This is the floor of an equipment skid for a welding machine, on which the heavy units stand.

- Skid frame: 1200 x 950 mm outside, of tubes 50 mm wide with level tops.
- Cross tubes lie 560 mm left, 15 mm left and 530 mm right of the frame's middle.
- A 30 kg cooler, 280 x 580 mm, stands about midway between the left and the middle tube, its long side parallel to them. It must not rock or drum.
- A 17 kg power source stands near the middle.
- Two posts are welded on, above the outer cross tubes.
- The deck is welded to the frame from above.
- Coolant may be spilt.
- Quantity: ten a year.

The cooler sets the thickness. Between two cross tubes the plate spans 495 mm. A strip as wide as the cooler is long, 580 mm, carries 294 N on the middle c = 280 mm of that span and sags by F(8L³ - 4Lc² + c³)/384EI = 0.5 mm at 5 mm thickness. At 3 mm it would be 2.3 mm, and a running pump would make it drum.

The plate is 1176 x 926 mm, so it stops 12 mm inside the frame all round. Along the runners that ledge takes a fillet weld from above, without turning the skid over. The corners are rounded to 10 mm.

No hole stays open. Cooler and source simply stand on the deck, the posts are welded to it, and spilt coolant can't run through into the frame.

The deck covers all three cross tubes, so from above it can be welded to them only through slots. Held along the runners alone, it would be free to rattle on the tubes under the pump, and a push against a post would bend the 5 mm plate up off its tube. So four slots of 14 x 40 mm lie along the middle of each cross tube, 60 and 300 mm before and behind the posts' line, which runs 35 mm in front of the frame's middle. Welded full and ground flush before the posts go on, they hold the deck down and still let no coolant through.

Flat S235 plate, laser-cut, welds to frame and posts alike.

The model, in FreeCAD:

```python
"""Skid deck."""

import FreeCAD as App
import Part
from FreeCAD import Vector


def span(size, middle=0):
    """The two ends of a size about its middle."""
    return (middle - size / 2, middle + size / 2)


SKID_L = 1200
SKID_W = 950
DECK_T = 5
CROSS_TUBE_XS, POST_Y = (-560, -15, 530), -35
WELD_SLOT_W, WELD_SLOT_L = 14, 40
WELD_SLOT_YS = [POST_Y + y for y in (-300, -60, 60, 300)]


def oblong(xs, ys, radius):
    """A block as thick as the deck, with its upright edges rounded."""
    box = Part.makeBox(xs[1] - xs[0], ys[1] - ys[0], DECK_T, Vector(xs[0], ys[0], 0))
    upright = [e for e in box.Edges if e.BoundBox.ZLength > DECK_T / 2]
    return box.makeFillet(radius, upright)


def make_skid_deck():
    deck = oblong(span(SKID_L - 24), span(SKID_W - 24), 10)
    slots = []
    for x in CROSS_TUBE_XS:  # welded full to the cross tubes and ground flush
        for y in WELD_SLOT_YS:
            slots.append(oblong(span(WELD_SLOT_W, x), span(WELD_SLOT_L, y), 5))
    return deck.cut(slots)


result = make_skid_deck()
Part.show(result)
```
